- Beds a cast resin bushing in the laser-cut opening of a steel cradle, and fills the gap beside it.
- Datum: the bushing's shoulder. From it a neck of 74 mm diameter runs inward, with a 2 mm fillet at the root. The shoulder's face is 99 mm across.
- The cradle's wall lies 1.3 to 5.3 mm from the shoulder. Its opening is 79 mm, in two halves that close round the neck.
- The neck's earthed coating ends at the shoulder. No air should be left there, at 6.9 kV.
- To reach the neck, the part must pass over ribs 110 mm across.
- Pegs on the bushing take drive and fault forces; this part only sees the squeeze.
- Dry room, beside warm conductors. 6,000 a year.

Hard resin against a cut steel edge would chip, and a rigid ring could not pass the ribs. A closed silicone ring can: it stretches from 74 to 110 mm, about 49 percent, and springs back on the neck. It is compression moulded.

The sleeve part is 3 mm thick in a gap of 2.5, so the closing cradle squeezes it by 0.5 mm and takes up the play. It is 7 mm long and reaches 1.7 mm past the wall's inner face, so the whole cut edge lies on rubber.

A flange 1.5 mm thick fills the 1.3 mm between cradle and shoulder, and is pressed there by 0.2 mm. That shuts out the air where the earthed coating ends and the field is strongest. At 104 mm across, it covers the shoulder and stands out about 2.5 mm all round.

The inner edge is rounded to 2 mm to match the neck's fillet; a sharp edge would hold the flange off the shoulder.

The part in OpenSCAD (millimetres):

```openscad
// Neck ring. Beds the neck in the cradle's cut edge, and covers the end of the earthed screen.

$fn = 192;

NECK_D = 74;
NECK_R = 2;
RING_D = 104;
RING_T = 1.5;
LINER_T = 3;
LINER_L = 7;

module seat() {
    neck_r = NECK_D / 2;

    rotate_extrude()
        polygon(concat(
            // rounded mouth of the bore
            [for (i = [0 : 24])
                let (a = 180 + 90 * i / 24)
                [neck_r + NECK_R + NECK_R * cos(a), NECK_R + NECK_R * sin(a)]],
            // ring, then liner
            [
                [RING_D / 2, 0],
                [RING_D / 2, RING_T],
                [neck_r + LINER_T, RING_T],
                [neck_r + LINER_T, LINER_L],
                [neck_r, LINER_L]
            ]
        ));
}

seat();
```
